Eight coils are wound straight onto the poles of a small stepper's stator. This piece goes in from the front, keeps the wire off the steel and holds the end turns; a second piece does the same from the rear.

Datum: the stack's front face, on the axis. The stack is 16 long. Its poles are 3.2 wide at 45° steps. The slots between them lie between two octagons, 23.4 and 30.6 across flats, and open inwards through mouths 1 wide, into a bore of 21 diameter. Each pole gets 25 turns, five layers of five, of wire 0.4 over its enamel, fed through the mouths by needle. In front of the stack, the cap leaves a pocket 5 deep, 31.4 across flats at the stack, round a hub of up to 22.7 diameter. The motor runs on 24 V and its copper loses 4.5 W. We need 2,000 a year.

Liners for eight slots and a rim for the end turns make one piece that pulls straight out of a two-part mould, so I injection-mould it in PA6.

The liners reach 7.7 mm in, just short of the middle. Two pieces can then never meet and hold each other off the stack; the wire bridges the 0.6 mm between them on its enamel. Walls are 0.75 mm at the stack's face, since every tenth comes off the room for copper. They have 0.03 mm of play in the slots and half a degree of taper, which helps both ejection and entry. The taper is on both faces of each wall, so the liners thin to 0.62 mm at their tips.

On the stack's face lies a cheek 0.8 thick. Five layers build 2 mm on it, so the end turns reach 2.8; the outer rim and the eight pole flanges stand 3 mm high and keep them from slipping off. That stays well inside the 5 mm pocket. The slot mouths stay open at 1 mm for the needle. PA6's margin against winding heat has to be tested.

The model, in FreeCAD:

```python
"""Front insulator."""

import math
import FreeCAD as App
import Part
from FreeCAD import Vector

POLES = 8
BORE_D = 21
SHOE_A = 11.7
YOKE_A = 15.3
POLE_W = 3.2
SLOT_MOUTH = 1
LINER_PLAY, LINER_T, LINER_L, CHEEK_T, RIM_H, RIM_CORNER = 0.03, 0.75, 7.7, 0.8, 3, 2
LINER_TAPER = 0.5
HALF_STEP = 180 / POLES


def octagon(flat, height):
    """A prism on the XY plane, with a flat facing +x."""
    radius = flat / math.cos(math.radians(HALF_STEP))
    angles = [math.radians((2 * i + 1) * HALF_STEP) for i in range(POLES)]
    points = [Vector(radius * math.cos(a), radius * math.sin(a), 0) for a in angles]
    return Part.Face(Part.makePolygon(points + points[:1])).extrude(Vector(0, 0, height))


def around(shape, start=0):
    """One copy of the shape per pole, turned about the Z axis."""
    return [
        shape.rotated(Vector(0, 0, 0), Vector(0, 0, 1), start + 2 * HALF_STEP * i)
        for i in range(POLES)
    ]


def liner_outline(z, shrink):
    """Outline of the liner of a slot centred on +x, open at the mouth, drawn in by shrink."""
    c, s = math.cos(math.radians(HALF_STEP)), math.sin(math.radians(HALF_STEP))
    outer = LINER_PLAY + shrink
    inner = LINER_PLAY + LINER_T - shrink
    mouth = SLOT_MOUTH / 2 + shrink

    def at_pole(flat, inset):
        w = POLE_W / 2 + inset
        return (flat * c + w * s, flat * s - w * c)

    def at_mouth(flat):
        return ((flat - mouth * s) / c, mouth)

    half = [
        at_pole(YOKE_A - outer, outer),
        at_pole(SHOE_A + outer, outer),
        at_mouth(SHOE_A + outer),
        at_mouth(SHOE_A + inner),
        at_pole(SHOE_A + inner, inner),
        at_pole(YOKE_A - inner, inner),
    ]
    outline = [((YOKE_A - outer) / c, 0)] + half
    outline += [((YOKE_A - inner) / c, 0)] + [(x, -y) for x, y in reversed(half)]
    points = [Vector(x, y, z) for x, y in outline]
    return Part.makePolygon(points + points[:1])


def make_front_insulator():
    """Origin: on the stack's face. Liners reach into the slots; rim and pole flanges hold the end turns."""
    inside = LINER_PLAY + LINER_T

    cheek = octagon(YOKE_A - LINER_PLAY, RIM_H)
    corners = [e for e in cheek.Edges if e.BoundBox.ZLength > RIM_H / 2]
    cheek = cheek.makeFillet(RIM_CORNER, corners)
    cheek = cheek.cut(octagon(SHOE_A + LINER_PLAY, RIM_H))

    # Room for the end turns, open to the slots between the poles
    pole_w = POLE_W + 2 * inside
    pole = Part.makeBox(YOKE_A, pole_w, CHEEK_T, Vector(0, -pole_w / 2, 0))
    room = octagon(YOKE_A - inside, RIM_H).cut(octagon(SHOE_A + inside, RIM_H))
    room = room.cut(around(pole))
    cheek = cheek.cut(room)

    mouth_l = YOKE_A - BORE_D / 2
    mouth = Part.makeBox(
        mouth_l, SLOT_MOUTH, RIM_H, Vector(SHOE_A - mouth_l / 2, -SLOT_MOUTH / 2, 0)
    )
    cheek = cheek.cut(around(mouth, HALF_STEP))

    shrink = LINER_L * math.tan(math.radians(LINER_TAPER))
    liner = Part.makeLoft([liner_outline(0, 0), liner_outline(-LINER_L, shrink)], True, True)
    return cheek.fuse(around(liner, HALF_STEP)).removeSplitter()


result = make_front_insulator()
Part.show(result)
```
